Leads leave a mower's sealed compartment through notches in its wall. A rubber lower half already lies in each notch; this part closes it over the leads. Heights are measured down from the wall's top edge.

- Joint with the lower half: flat, 11 mm down.
- Three leads, 3.5 mm in diameter and 7 mm apart, lie in that joint, the middle one central. They have plugs or terminals on their ends.
- Notch: 25.3 mm wide at the top and 24.0 mm at the joint. The wall is 2.2 to 3.1 mm thick.
- A lid's groove, 4.6 mm wide, comes down over the wall to 6 mm below its edge. A cord seal in it presses on the edge and must find no step at the notch.
- Rain and splashes, IP54.
- 50,000 a year.

A finished harness can't be threaded through closed holes, so this half has three half-round channels in its flat underside. With the lower half they form 3 mm holes, which squeeze the 3.5 mm leads.

EPDM, moulded in a press, suits weather and stays soft. The body is 26 mm wide at the top, about 0.7 mm more than the notch, so it seals against both sides when pushed in.

Flanges on both faces of the wall keep it from slipping through. They are 3.6 mm apart, which passes the thickest wall. They stop 6.5 mm below the top edge, 0.5 mm short of the lid. Above them only a tongue 2.4 mm thick goes on, narrow enough for the lid's groove. Its top is level with the wall, so the cord seal runs straight across.

The part in build123d (millimetres):

```python
"""Grommet cap."""

from build123d import *

WALL = 3
SIDES = (-1, 1)
TUB_TOP = 118
LID_Z = 112
GROMMET = (26, 17)
GROMMET_Z = 107
GROMMET_PITCH = 7
GROMMET_HOLE = 3


def grommet_holes():
    return [(k * GROMMET_PITCH, GROMMET_Z - TUB_TOP) for k in (-1, 0, 1)]


keep = Keep.TOP

width, depth = GROMMET
flange_top = LID_Z - TUB_TOP - 0.5
with BuildPart() as grommet:
    with BuildSketch(Plane.XZ):
        Polygon((1 - width / 2, -depth), (width / 2 - 1, -depth), (width / 2, 0), (-width / 2, 0), align=None)
    extrude(amount=1.2, both=True)
    with BuildSketch(Plane.XZ):
        Polygon((1 - width / 2, -depth), (width / 2 - 1, -depth), (width / 2 + flange_top / depth, flange_top), (-width / 2 - flange_top / depth, flange_top), align=None)
    extrude(amount=1.8, both=True)
    for side in SIDES:
        with BuildSketch(Plane.XZ.offset(side * 1.8)):
            with Locations((0, (flange_top - depth - 1.5) / 2)):
                RectangleRounded(width + 2, depth + 1.5 + flange_top, 1.5)
        extrude(amount=side * 1.2)
    with BuildSketch(Plane.XZ):
        with Locations(*grommet_holes()):
            Circle(GROMMET_HOLE / 2)
    extrude(amount=WALL + 1, both=True, mode=Mode.SUBTRACT)
    split(bisect_by=Plane.XY.offset(GROMMET_Z - TUB_TOP), keep=keep)

result = grommet.part
```
